A hand dryer's blower motor runs at up to 29,000 rpm and must touch its plastic housing nowhere. This part holds its upper end and seals intake from pressure side. Depths count down from the motor's top face.

- Fan shell: 76 mm diameter, 34 mm high, with a 30 mm inlet in its top.
- Two opposite ears at the shell's foot: 96 mm across both, 10 mm wide, 2 mm thick.
- Housing bore: 82 mm at depth 39.4, narrowing upward by 1° a side to a shoulder 2.4 mm above the motor.
- Housing pockets over the ears: 104 × 16.5 mm, from depth 39.4 up to 28.4.
- Axial squeeze: about 225 N.
- Starting torque: 0.5 N·m, through the ears.
- Pressure across the seal: about 6 kPa, in warm air.
- It must stay on the motor while both are lowered into the housing.
- 10,000 a year.

Sealing, damping and centring all suit one rubber cap. It is compression moulded in EPDM of 50 Shore A, which stands warm air.

The bore is moulded at 74.4 mm, so it stretches 2% over the shell and stays on during assembly. The wall is 3 mm at the open end and tapers 1° outside, so the stretched sleeve fills the housing's tapered bore.

A 3 mm lip turns 4 mm inward over the shell's top edge and leaves the inlet clear. The shoulder squeezes it to 2.4 mm. Spread over roughly 1,000 mm², 225 N presses it with 0.2 MPa, far above the 6 kPa that it seals.

Two tabs, 102 mm across and 16 mm wide, wrap the ears in about 3 mm of rubber at the sides, ends and top. At 0.5 N·m each ear pushes with only about 6 N.

The mould parts at the open end, so no flash line crosses the lip.

The model, in FreeCAD:

```python
"""Motor sleeve. Heights count up from its open end, which sits at depth 36."""

import math

import FreeCAD as App
import Part
from FreeCAD import Vector

DRAFT = 1
FAN_D = 76
EAR_SPAN = 96
EAR_W = 10
SLEEVE_T, SLEEVE_H, SLEEVE_LIP = 3, 39, 4


def box_up(length, width, height):
    return Part.makeBox(length, width, height, Vector(-length / 2, -width / 2, 0))


bore = (FAN_D - 1.6) / 2
outer = bore + SLEEVE_T
sleeve = Part.makeCone(outer, outer - SLEEVE_H * math.tan(math.radians(DRAFT)), SLEEVE_H)
top_edges = [e for e in sleeve.Edges if e.BoundBox.ZMin > SLEEVE_H - 1]
sleeve = sleeve.makeFillet(1.5, top_edges)
sleeve = sleeve.fuse(box_up(EAR_SPAN + 6, EAR_W + 6, 7))
sleeve = sleeve.cut(box_up(EAR_SPAN + 0.4, EAR_W, 4))  # takes the motor's ears
sleeve = sleeve.cut(Part.makeCylinder(bore, SLEEVE_H - SLEEVE_T))
# the lip seals the fan shell to the housing's shoulder
sleeve = sleeve.cut(Part.makeCylinder(bore - SLEEVE_LIP, SLEEVE_H + 1))

result = sleeve.removeSplitter()
Part.show(result)
```
